- Dark panel that closes a robot's flank behind its front wheel, so that nobody reaches the suspension there.
- Datum: x forward from the robot's middle, z above ground, y out from the centreline; mm.
- It is bonded to the inner face of a pale side cover, at y 331. That cover's lower edge is at z 405. From it a leg slants down and back, from x 130 to 247 at the top to a tip at x 76 to 90, z 253.
- The next dark panel forward starts at x 215.
- A tyre, 340 x 90 with 22 shoulders, centred at x 302, z 170, steers right round an axis at y 250, 30 inboard of its middle. It tilts ±8° about x 42, z 376.
- Inside, an axle screw's head reaches y 313 at x 42, z 376.
- Sun, spray and grit. 100 a year.

The panel lies flat against a flat cover, so it needs no form: 3 mm ASA sheet, laser-cut and painted. It is the cover's own kind of plastic, so both grow at the same rate with heat and the bond is sheared little. It leaves about 14 mm to the axle screw.

The top edge stands at z 419, which gives 14 mm of lap above the cover's lower edge for adhesive. The panel also runs behind the leg and ends 8 below its tip, so the leg is backed over its whole length.

The front edge is an arc of 184 radius about the wheel's centre. It looks close, 14 mm off the tyre, yet a raised and steered tyre still passes it by about 6. Above the arc the panel ends at x 214, 1 mm short of its neighbour.

At the rear it slopes from x -40 at the top down to the leg, and so closes the corner behind it. Outside corners are rounded to 3, but for the two at the arc's ends. Those are drawn sharp, at 114° and 119°, and are blunted with a file before painting.

CAD program (FreeCAD, mm):

```python
"""Side fairing. Flat: x as the vehicle's, y is the height. It is bonded behind the side cover."""

import FreeCAD as App
import Part
from FreeCAD import Vector

FRONT_X = 302
TYRE_D = 340
AXLE_Z = TYRE_D / 2
BAND_TOP = 468
BAND_Z = 380
ARCH_Z = 405
FRONT_SEAM = [(250, BAND_TOP + 1), (250, 450), (214, 415), (247, BAND_Z)]
DARK_T = 3
DARK_LAP = 14
ARCH_R = 184
ARCH_SEAM_X = FRONT_SEAM[2][0]
NOSE_Z = 245


def outline(points):
    corners = [Vector(x, y, 0) for x, y in points]
    return Part.Face(Part.makePolygon(corners + corners[:1]))


top = ARCH_Z + DARK_LAP
flat = outline([(-40, top), (-40, ARCH_Z - 4), (68, 300), (82, NOSE_Z), (ARCH_SEAM_X, NOSE_Z), (ARCH_SEAM_X, top)])
fairing = flat.extrude(Vector(0, 0, DARK_T))
upright = [e for e in fairing.Edges if abs(e.CenterOfMass.z - DARK_T / 2) < 1e-6]
fairing = fairing.makeFillet(3, upright)
fairing = fairing.cut(Part.makeCylinder(ARCH_R, DARK_T + 2, Vector(FRONT_X, AXLE_Z, -1)))

result = fairing
Part.show(result)
```
